When a drone lands while drifting, its leg tries to twist the frame plate it hangs from. Your part stands upright over the leg's mount, between the lower and the upper plate, and leads that twist into both.

Take the lower plate's top as zero. The upper plate's underside is at 48.5 mm. The leg's mount hangs from two M4 screws, 20.5 mm fore and aft of the centre, which come up through the lower plate and stand 8.5 mm out of it. The upper plate has 3.4 mm holes at the same two places. The plates are 1.52 mm thick.

Worst landing: 85 N m about the cross axis, together with 570 N upward. Mass is very tight. Four to an aircraft, 400 a year.

The twist acts in the plane of the two screws, so a flat upright plate in that plane is the right shape. Between the plates' middles, 50 mm apart, it becomes 85 / 0.050 = 1.7 kN fore and aft in each. At the mount it pulls one M4 screw with 85 / 0.041 = 2.1 kN.

I cut it by laser from 6061-T6, 6.35 mm thick. That leaves 1.2 mm on each side of an M4 thread tapped into the edge. The outline is 50 x 48.5 mm, so the screws stand 4.5 mm from the ends.

The lower edge has two M4 threads 10 mm deep, longer than the screws reach; the upper edge has two M3 threads of 8 mm.

The middle does little, so a 38 mm hole takes out 19 g of 42 g. It leaves 6 mm at the sides and just over 5 mm above and below, and its curve stays more than 3 mm clear of the tapped holes.

The part in CadQuery (millimetres):

```python
"""Gear rib. Stands between the frame's plates, with y up"""

import cadquery as cq

SIDES = (1, -1)
PITCH = {3: 0.5, 4: 0.7, 5: 0.8}
TAP_DRILL = {3: 2.5, 4: 3.3, 5: 4.2}
RIB_H = 48.5
RIB_T = 6.35
YOKE_SCREWS = 41
GEAR_RIB_W, GEAR_RIB_HOLE, GEAR_RIB_THREAD = 50, 38, 10  # over each yoke a rib leads the twist of a landing with drift, 85 N m at most, into both plates


def tapped(body, plane, places, size, depth):
    """Cuts blind threads down from the places, with the tap drill's run-out."""
    face = cq.Workplane(plane)
    body = body.copyWorkplane(face).pushPoints(places).circle(size / 2).cutBlind(-depth)
    return body.copyWorkplane(face).pushPoints(places).circle(TAP_DRILL[size] / 2).cutBlind(-(depth + 3 * PITCH[size]))


RIB_THREAD = 8
GEAR_RIB_TAPS = [(cq.Plane((0, y, RIB_T / 2), (1, 0, 0), (0, up, 0)), size, depth) for y, up, size, depth in ((0, -1, 4, GEAR_RIB_THREAD), (RIB_H, 1, 3, RIB_THREAD))]

rib = (
    cq.Workplane("XY")
    .box(GEAR_RIB_W, RIB_H, RIB_T, centered=(True, False, False))
    .edges("|Z")
    .fillet(1)
    .faces(">Z")
    .workplane(origin=(0, RIB_H / 2, 0))
    .hole(GEAR_RIB_HOLE)
)
for plane, size, depth in GEAR_RIB_TAPS:
    rib = tapped(rib, plane, [(s * YOKE_SCREWS / 2, 0) for s in SIDES], size, depth)

result = rib
```
